- Floor of a six-arm drone's hub; 20 a year. Datum: hub centre, arms every 60° from 0°.
- Arm clamps stand on it at radii 107 and 129. Each has M3 bolts 13 mm either side of the arm's line and an M3 screw from below on the line.
- Six M3 posts at radius 116, midway between arms, carry the upper plate 26 mm above.
- Payload: four M3 screws from below, 90 (x) × 155 (y).
- Twelve plugs, extending to 65 from the centre, are reached from below. A hatch covers them, with six M3 screws at radius 74 on the arms' lines.
- A driver reaches screws above at (−22, 110) and (−7, 100).
- A 2.5 mm cable tie holds a 14.4 mm wide ribbon of leads, 118 out along the 120° arm and 26 clockwise of it.
- Folding joints begin at radius 161.
- Touchdown puts 35 N m into the hub at the 0° and 180° arms, at radius 107, shared equally with the upper plate.

Everything this plate meets is a pattern of holes on two flat faces, so it is laser-cut from 6061 sheet.

Touchdown does not set the thickness. The arm clamps are blocks bolted between the two plates, so the moment crosses the hub as pull in this plate and push in the upper one. The plate's half share of 17.5 N m, 14 mm from the hub's middle plane, is a pull of 1250 N. It has to pass the opening, where 250 less 136 and two 3.2 mm post holes leaves 107.6 mm of net width: at 2 mm, about 6 MPa. Led round the opening, the pull also bends the plate in its own plane, which brings it to about 35 MPa; three times that at the edge of a hole is still under half the yield of 240. 1.5 mm would hold too, but 2 mm is 2.4 times as stiff in bending under the payload.

The outline is a hexagon of 250 mm across flats with its corners at the arms, where the clamps need width. The corners are cut back to 134 mm, well short of the folding joints.

A 136 mm opening lets a hand reach the plugs and still leaves 3.9 mm of metal inside the hatch's fastener holes. M3 threads cut in 2 mm sheet would have only four turns, so hatch and payload get clinch hardware in drilled 4.2 mm holes. Bolts and clamp screws pass through 3.2 mm holes, as does the cable tie. Two 6 mm holes admit the driver.

The part in build123d (millimetres):

```python
"""Bottom plate."""

from math import cos, radians, sin
from build123d import *

ARMS = 6
M3_CLEAR = 3.2
PLATE_T = 2
HUB_FLATS, HUB_CORNER_R, HUB_FILLET = 250, 134, 3
ROOT_CLAMPS = (107, 129)
POST_R = 116
HATCH_OPENING = 136
HATCH_CIRCLE = 148
PAYLOAD_HOLES = (90, 155)
INSERT_HOLE = 4.2
DRIVER_HOLE = 6  # under the antenna stand's screws
BOLT_SPAN = 26
GUARD_ARM = 120
TIE_R = 118
TIE_T = 1
RIBBON = -26
STAND_AT = (-22, 110)
STAND_LUG = (15, -10)
BATTERY_D = 3.6


def polar(radius, angle, across=0):
    a = radians(angle)
    return radius * cos(a) - across * sin(a), radius * sin(a) + across * cos(a)


def hub_outline():
    with BuildSketch(mode=Mode.PRIVATE) as outline:
        RegularPolygon(HUB_FLATS / 2, ARMS, major_radius=False)
        RegularPolygon(HUB_CORNER_R, ARMS, major_radius=False, rotation=30, mode=Mode.INTERSECT)
        fillet(outline.vertices(), HUB_FILLET)
    return outline.sketch


ROOT_HOLES = [polar(r, a, t) for a in range(0, 360, 60) for r in ROOT_CLAMPS for t in (-BOLT_SPAN / 2, BOLT_SPAN / 2)]
POST_HOLES = [polar(POST_R, a) for a in range(30, 360, 60)]
CLOCK_HOLES = [polar(r, a) for a in range(0, 360, 60) for r in ROOT_CLAMPS]
HATCH_HOLES = [polar(HATCH_CIRCLE / 2, a) for a in range(0, 360, 60)]
STANDOFF_HOLES = [(x * PAYLOAD_HOLES[0] / 2, y * PAYLOAD_HOLES[1] / 2) for x in (-1, 1) for y in (-1, 1)]
RIBBON_W = 4 * BATTERY_D
TIE_HOLES = [polar(TIE_R, GUARD_ARM, RIBBON + side * (RIBBON_W + TIE_T) / 2) for side in (-1, 1)]
STAND_HOLES = [STAND_AT, (STAND_AT[0] + STAND_LUG[0], STAND_AT[1] + STAND_LUG[1])]

with BuildPart() as plate:
    extrude(hub_outline(), PLATE_T)
    Hole(HATCH_OPENING / 2)
    with Locations(*ROOT_HOLES, *CLOCK_HOLES, *POST_HOLES, *TIE_HOLES):
        Hole(M3_CLEAR / 2)
    with Locations(*HATCH_HOLES, *STANDOFF_HOLES):
        Hole(INSERT_HOLE / 2)
    with Locations(*STAND_HOLES):
        Hole(DRIVER_HOLE / 2)

result = plate.part
```
